As a hood shuts, this part tips open the flap of a hot-air duct. It is carried by the front face of the hood's rear tube. With the hood shut, take y forward from that face and z up from the tube's lower edge. The tube has M4 threads at z 9 and 21, one above the other. The flap turns on an axis at y 30, z -6; its top surface lies 9 mm above the axis when closed and reaches back to y 11. It must open by at least 35° and has its own stop at 45°, which should not be hit. The hood swings on an axis at y -43, z -21. The push is about 3 N, with sliding, 400 times an hour beside hot air. 300 a year.

The load is tiny, so what matters is where the contact lies and that it slides without scraping. I fold a strip of 2 mm low-carbon steel, 20 mm wide, into a hook: a back against the tube, a foot 18 mm forward, and a toe turned up 10 mm. The bend between foot and toe has a 4 mm outer radius, and this smooth curve runs on the flap. A cut edge would scratch it.

The foot's underside is 6 mm below the tube, level with the flap's axis. The bend's centre is then 16 mm behind the axis and 4 mm above it. The flap's surface stays 9 mm from its axis, so it touches the bend when 16 sin a + 4 cos a = 13, which gives a tilt of 38°. That is past the 35° needed and 7° short of the stop.

Two 4.5 mm holes, 12 mm apart, take the screws and keep the hook from turning. Zinc plating protects it.

CAD program (CadQuery, mm):

```python
"""Flap striker.

Forward is -y, and z = 0 is the foot's underside, 6 below the tube's lower edge.
STRIKER_SCREW_Z and FLAP_STRIKER_Z are heights from the floor, with that edge at 901.
"""

import cadquery as cq

CLEAR = {3: 3.4, 4: 4.5, 5: 5.5, 6: 6.6, 8: 9, 10: 11}
STRIKER_W, STRIKER_SCREW_Z = 20, (910, 922)
FLAP_STRIKER_T, FLAP_STRIKER_Z, FLAP_STRIKER_REACH = 2, (895, 938), 18


def striker(t, reach, toe, bottom, top):
    """An angle whose back lies at y = 0 and whose foot points to -y."""
    height = top - bottom
    section = [
        (-reach, toe),
        (-reach, 0),
        (0, 0),
        (0, height),
        (-t, height),
        (-t, t),
        (t - reach, t),
        (t - reach, toe),
    ]
    body = cq.Workplane("YZ").polyline(section).close().extrude(STRIKER_W / 2, both=True)
    # Bends have an inner radius of t
    body = body.edges("|X").filter(lambda e: abs(e.Center().z - t) < 1e-6).fillet(t)
    body = body.edges("|X and <Z").fillet(2 * t)
    holes = (
        cq.Workplane("XZ")
        .pushPoints([(0, z - bottom) for z in STRIKER_SCREW_Z])
        .circle(CLEAR[4] / 2)
        .extrude(t)
    )
    return body.cut(holes)


result = striker(FLAP_STRIKER_T, FLAP_STRIKER_REACH, 10, *FLAP_STRIKER_Z)  # its rounded toe slides on the flap
```
